- Hollow shaft of a wrist joint's motor, 3,000 rpm. It drives a strain wave gear at the front and carries brake and encoder at the rear.
- Positions in mm from the front end:
  - gear's wave generator: 2.5 to 10.5, bore 19 with two flats 18 apart
  - hardened seal sleeve: 10.5 to 17, bore 20
  - front bearing, 20 × 27 × 4: from 17
  - rotor, bore 26, bonded: 25 to 42
  - rear bearing, same size, floating: from 45.7
  - brake hub, then encoder ring, both bored like the wave generator: 52.5 to 61
  - inside the rear end, a bearing of 15 mm outside diameter: 58.5 to 62.5
- A 10 mm tube stands still relative to the joint's output inside the shaft.
- Motor peak 0.63 N m, brake 0.3 N m, gear thrust 52 N both ways.
- Everything but the rotor must come off again.
- 2,400 a year.

Everything slides on from the two ends, so the diameters rise toward the middle: 19 mm ends, 20.01 mm bearing seats, a 22 mm body and a 25.96 mm rotor seat with a collar at its front edge. It is turned from C45, with the bearing seats ground.

The thrust goes through the front bearing. A ring nut on the front end clamps wave generator, sleeve and inner ring against the shoulder at 21 mm. A second nut holds brake hub and encoder ring.

Each end has two flats, 17.85 mm apart, to suit the flats in the neighbours' bores. With 0.15 mm of play they only drive; the round part centres.

The bore is 12 mm, 1 mm clear of the tube. At the rear it opens to 14.99 mm for the small bearing, leaving 1.4 mm under the flats. Only the encoder ring is driven there; the brake's 0.3 N m enters farther forward, where the wall is thicker. The shaft is 63.5 mm long.

The model, in CadQuery:

```python
"""Small motor shaft. Its front end lies at z = -20.5, and z runs toward the rear."""

import cadquery as cq

SLIP = 0.04
EDGE = 0.5
TRUE = 0.01
FLAT_PLAY = 0.15
SEAL_W = 4
FLANGE_T, RELIEF_H = 4, 0.5
PILOT_H = 3
BALL_W = 4
LIP = 1
SHIM_T = 1
PLATE_T = 5.8
PLATE_GAP = 0.7
BRAKE_H = 12
BRAKE_HUB = 1
NUT_T = 2.5

# The small size of joint. z runs along its axis toward the cap, from where it crosses its branch.
out = 52  # to the next link's face
cross_w = 12
spline_w = 6
cup_l = 18.5
tube_d = 10
tube_bearing = 15
shaft_d = 20
stack = 15
winding = 4
rotor_bore = 26
nest = (0, 0)  # how far the motor is let into the case's floor and into the brake plate, round their bearings

cross_z = FLANGE_T + RELIEF_H - out
cross_top = cross_z + cross_w
boss_z = cross_top - 1
spline_z = boss_z + cup_l
spline_top = spline_z + spline_w
case_z = spline_top + PILOT_H + 0.5
front_z = case_z + SEAL_W + LIP
floor_z = front_z + BALL_W
stack_z = floor_z + 1 + winding - nest[0]
stack_top = stack_z + stack
room_top = stack_top + winding + PLATE_GAP
plate_z = room_top - nest[1]
brake_z = plate_z + PLATE_T
shaft_top = brake_z + BRAKE_H
journal, end_d, end_flats = shaft_d + TRUE, shaft_d - 1, shaft_d - 2 - FLAT_PLAY
shaft_z, hub_top = spline_z - NUT_T, spline_top + 2
journal_z = hub_top + RELIEF_H
tube_bearing_z = shaft_top - SHIM_T - BALL_W


def chamfered(outline):
    """Corners (diameter, z) or (diameter, z, chamfer) of a turned piece, as points (radius, z)."""
    corners, points = [cq.Vector(c[0] / 2, c[1]) for c in outline], []
    for k, (corner, given) in enumerate(zip(corners, outline)):
        beside = corners[k - 1], corners[(k + 1) % len(corners)]
        points += [corner + (other - corner).normalized() * given[2] for other in beside] if len(given) > 2 else [corner]
    return [(p.x, p.y) for p in points]


seat, collar, rotor_z, rotor_top = rotor_bore - SLIP, rotor_bore + 1.4, stack_z - 1, stack_top + 1
collar_z = floor_z + 2
bore, step = tube_d + 2, shaft_d + 2
motor_shaft_outline = [
    (bore, shaft_z, EDGE), (end_d, shaft_z, 0.3), (end_d, journal_z), (journal, journal_z, 0.2),
    (journal, floor_z), (step, floor_z),
    (step, collar_z), (collar, collar_z), (collar, rotor_z), (seat, rotor_z), (seat, rotor_top, EDGE), (step, rotor_top),
    (step, plate_z), (journal, plate_z), (journal, brake_z + BRAKE_HUB, 0.2), (end_d, brake_z + BRAKE_HUB),
    (end_d, shaft_top, 0.3), (tube_bearing - TRUE, shaft_top, 0.3), (tube_bearing - TRUE, tube_bearing_z),
    (tube_bearing - 1.5, tube_bearing_z), (tube_bearing - 1.5, tube_bearing_z - 1), (bore, tube_bearing_z - 1),
]

shaft = (
    cq.Workplane("XZ")
    .polyline(chamfered(motor_shaft_outline))
    .close()
    .revolve(360, (0, 0, 0), (0, 1, 0))
)

# flats drive the wave generator at one end, the brake hub and the encoder ring at the other; a ring nut clamps each end
for z0, z1 in ((shaft_z, journal_z), (brake_z + BRAKE_HUB, shaft_top)):
    flats = (
        cq.Workplane("XY", origin=(0, 0, z0))
        .pushPoints([(0, end_flats / 2 + 1), (0, -end_flats / 2 - 1)])
        .rect(end_d, 2)
        .extrude(z1 - z0)
    )
    shaft = shaft.cut(flats)

result = shaft
```
